- Job: join a steering post to the sprung wheel guide below it, and turn with both. Datum: steering axis; x points to the wheel; heights are above the floor, mm.
- Post: flange 100 across, underside at 357, six M8 threads on 80, the first at 30°. An 8 mm wheel lead comes down its 22 bore and must be sealed there.
- Two guide rods, 25 across, at (-30, ±72). Their upper ends stand at 345 and have M10 threads.
- Round each rod a spring, 52 across, presses up at height 315.
- A sheet bracket hangs at 315 from M5 screws at (-72, ±26).
- Room: the tyre rises to 305; fixed bodywork starts at 370.
- Load: 2.7 kN up, 61 outboard of the axis, with 1.0 kN along at the floor.
- Splash and road salt. 400 a year.

A plain disc does the whole job. The springs' outer edges lie 78 + 26 = 104 mm from the axis, so a diameter of 210, less a 2 mm bevel at the edge, carries nearly all of their wire.

Thickness comes from the rods. They sit 30 mm deep in 25 mm sockets, which holds them square, and 15 mm above is left for M10 countersunk screws. That makes 45 mm, from 315 to 360, with 10 mm to the tyre at full bump and 10 mm to the bodywork.

A 3 mm recess centres the post's flange. Six M8 screws come up from below, their heads sunk 10 mm. The loads give about 0.4 kN m at this joint, so the worst screw sees 2 x 0.4 / (6 x 0.04) = 3.3 kN, which M8 bears easily.

Turned 6061 weighs 3.9 kg against 11.4 for steel, and anodising suits the splash. The 22 mm bore takes the lead's grommet.

The model, in build123d:

```python
"""Crown."""

import math
from build123d import *

CROWN_D, CROWN_LOW, CROWN_TOP = 210, 315, 360
ROD_X = -30
ROD_Y = 72
ROD_D = 25
ROD_IN = 30
POST_BORE = 22
POST_FLANGE = 100
POST_PCD = 80
POST_HEADS = 10
DOWN = (Align.CENTER, Align.CENTER, Align.MAX)
CLEAR = {3: 3.4, 4: 4.5, 5: 5.5, 6: 6.6, 8: 9, 10: 11, 12: 13.5}
SUNK_HEAD = 2.24


def outline(points, plane=Plane.XY):
    """A face through corners (u, v), or (u, v, radius)."""
    if sum(a[0] * b[1] - a[1] * b[0] for a, b in zip(points, [*points[1:], points[0]])) < 0:
        points = points[::-1]
    face = Face(Wire.make_polygon([(p[0], p[1], 0) for p in points]))
    for radius in sorted({p[2] for p in points if len(p) > 2}):
        corners = [p[:2] for p in points if p[2:] == (radius,)]
        face = face.fillet_2d(radius, [v for v in face.vertices() if any(math.dist((v.X, v.Y), c) < 1e-6 for c in corners)])
    return plane * face


def section(points):
    """The half section (r, z) of a round piece."""
    return outline(points, Plane.XZ)


def circle_of(pcd, angles):
    """Places on a bolt circle: at these angles, or so many evenly, half a step off the x axis."""
    angles = [(k + 0.5) * 360 / angles for k in range(angles)] if isinstance(angles, int) else angles
    return [(pcd / 2 * math.cos(math.radians(a)), pcd / 2 * math.sin(math.radians(a))) for a in angles]


def level(z):
    return Plane.XY.offset(z)


def holes(points, d, depth, plane):
    """Holes that go from the plane into the piece."""
    with Locations(*(Location(plane) * Pos(*p) for p in points)):
        Cylinder(d / 2, depth, align=DOWN, mode=Mode.SUBTRACT)


def sunk_holes(seats, d, depth):
    """Countersunk holes for ISO 10642 screws whose heads lie at these seats."""
    top, cone = d * SUNK_HEAD / 2, (d * SUNK_HEAD - CLEAR[d]) / 2
    cutter = Solid.revolve(section([(0, 1.2), (top + 1.2, 1.2), (CLEAR[d] / 2, -cone), (CLEAR[d] / 2, -depth), (0, -depth)]), 360, Axis.Z)
    add([seat * cutter for seat in seats], mode=Mode.SUBTRACT)


RODS = [(ROD_X, -ROD_Y), (ROD_X, ROD_Y)]
STAY_SCREWS = [(-72, -26), (-72, 26)]

r, top = CROWN_D / 2, level(CROWN_TOP)
with BuildPart() as crown:
    revolve(section([(POST_BORE / 2, CROWN_LOW), (r - 2, CROWN_LOW), (r, CROWN_LOW + 2), (r, CROWN_TOP - 5), (r - 5, CROWN_TOP), (POST_FLANGE / 2 + 0.025, CROWN_TOP), (POST_FLANGE / 2 + 0.025, CROWN_TOP - 3), (POST_BORE / 2, CROWN_TOP - 3)]), Axis.Z)
    holes(RODS, ROD_D, ROD_IN, level(CROWN_LOW + ROD_IN))
    sunk_holes([Pos(x, y, CROWN_TOP) for x, y in RODS], 10, 20)
    holes(circle_of(POST_PCD, 6), CLEAR[8], 45, top)
    holes(circle_of(POST_PCD, 6), 15, POST_HEADS, level(CROWN_LOW + POST_HEADS))
    holes(STAY_SCREWS, 5, 12, level(CROWN_LOW + 12))

result = crown.part
```
